The console of a wafer sorter needs a top. It carries a cassette, keyboard and mouse. Datum: left rear corner at the cabinet wall, x to the right, y negative to the front.

- Console: 1,040 × 420 mm; its front corner posts are rounded to 40 mm.
- Support: 40 mm rails along x at y = −70 and −400 and along y at x = 20, 672 and 1,020. Those at y = −400, x = 20 and x = 1,020 have slots on top for M5 nuts; the other two are closed.
- Top face 10 mm above the rails.
- Three cassette pins with M5 threads in their feet at (637, −110), (867, −110) and (752, −310).
- Sensor stems, 12 mm, at (732, −245), (774, −212) and (752, −34); lead bush, 26 mm, at (273, −30).
- Someone leans on it with 400 N.
- Wiped daily with alcohol; nothing may stand proud but what is listed.
- 12 a year.

Between the long rails the top spans 290 mm. If 400 N rests on a strip 150 mm wide, 10 mm of thickness gives 400 × 290 / 4 / (150 × 10² / 6) = 12 MPa and a dip of about 2 mm. Compact phenolic laminate bears that several times over. It also stands alcohol and needs no edging, since it is solid throughout.

The outline follows the console, with both front corners rounded to 40 mm like the posts. Left square, the upper edge of milled laminate would be sharp under the arms of whoever leans on it. So it has a 1 mm chamfer along the front, round both corners and along both ends; the 90° cutter for the countersinks mills it in the same clamping. The rear edge lies at the cabinet wall and stays square. Six M5 screws hold it: two over each side rail and two over the front rail. They are countersunk, so the surface wipes clean.

The cassette's pins stand on the top and are screwed from below through 5.5 mm holes. Sensor stems get 12.5 mm holes and the lead bush a 26 mm one.

Everything is cut from above in one clamping on the router's vacuum table, which keeps the three pins' holes true to each other.

The model, in build123d:

```python
"""Worktop."""

from functools import cache
from build123d import *

def shifted(points, by):
    return [(x + by[0], y + by[1]) for x, y in points]


CLEAR = {2.5: 2.9, 3: 3.4, 4: 4.5, 5: 5.5, 6: 6.6, 8: 9}
CABLE_WAY = 26
BAR, HALF = 40, 20
MULLIONS = (270, 524, 980)  # x of the window mullions
PORT_X = (MULLIONS[1] + MULLIONS[2]) / 2
CONSOLE_WIDTH, CONSOLE_DEPTH = 1040, 420
WORKTOP = 10
WORKTOP_SCREWS = [(x, y) for x in (HALF, CONSOLE_WIDTH - HALF) for y in (-60, -320)] + [(x, HALF - CONSOLE_DEPTH) for x in (340, 700)]
DUCT_X = 273
WORKTOP_WAY = (DUCT_X, -30)
CASSETTE_AT = (PORT_X, -190, 956)
CASSETTE_PINS = ((-115, 80), (115, 80), (0, -120))
PROTRUSION_BEAM = (0, 156)  # upright, 6 before the wafers' rims; a cassette set the wrong way round breaks it too
CASSETTE_SENSOR = (-20, -55)
CASSETTE_SWITCH = (22, -22)  # behind the sensor


def level(z):
    return Plane.XY.offset(z)


def block(x0, x1, y0, y1, z0, z1, r=0, mode=Mode.ADD):
    with BuildSketch(level(z0)) as outline:
        with Locations(((x0 + x1) / 2, (y0 + y1) / 2)):
            RectangleRounded(x1 - x0, y1 - y0, r) if r else Rectangle(x1 - x0, y1 - y0)
    extrude(outline.sketch, amount=z1 - z0, mode=mode)


def boss(plane, points, d, height, mode=Mode.ADD):
    with BuildSketch(plane) as circles:
        with Locations(*points):
            Circle(d / 2)
    extrude(circles.sketch, amount=height, mode=mode)


def drill(plane, points, d, depth):
    boss(plane, points, d, -depth, Mode.SUBTRACT)


def cone(plane, points, d0, d1, mode=Mode.SUBTRACT):
    """A 90 degree cone from d0 at the face down to d1."""
    with Locations(*[plane.location * Pos(x, y) for x, y in points]):
        Cone(d1 / 2, d0 / 2, (d0 - d1) / 2, align=(Align.CENTER, Align.CENTER, Align.MAX), mode=mode)


def countersink(plane, points, m, depth):
    """For ISO 10642 heads."""
    drill(plane, points, CLEAR[m], depth)
    cone(plane, points, 2.24 * m, CLEAR[m])


@cache
def make_worktop():
    with BuildPart() as part:
        block(0, CONSOLE_WIDTH, -CONSOLE_DEPTH, 0, 0, WORKTOP)
        fillet(part.edges().filter_by(Axis.Z).group_by(Axis.Y)[0], BAR)
        chamfer(part.edges().group_by(Axis.Z)[-1].sort_by(Axis.Y)[:-1], 1)  # the upper edge, where arms lean; not at the cabinet wall
        countersink(level(WORKTOP), WORKTOP_SCREWS, 5, WORKTOP)
        drill(level(WORKTOP), [(CASSETTE_AT[0] + x, CASSETTE_AT[1] + y) for x, y in CASSETTE_PINS], CLEAR[5], WORKTOP)
        drill(level(WORKTOP), shifted([CASSETTE_SENSOR, CASSETTE_SWITCH, PROTRUSION_BEAM], CASSETTE_AT), 12.5, WORKTOP)
        drill(level(WORKTOP), [WORKTOP_WAY], CABLE_WAY, WORKTOP)
    return part.part


result = make_worktop()
```
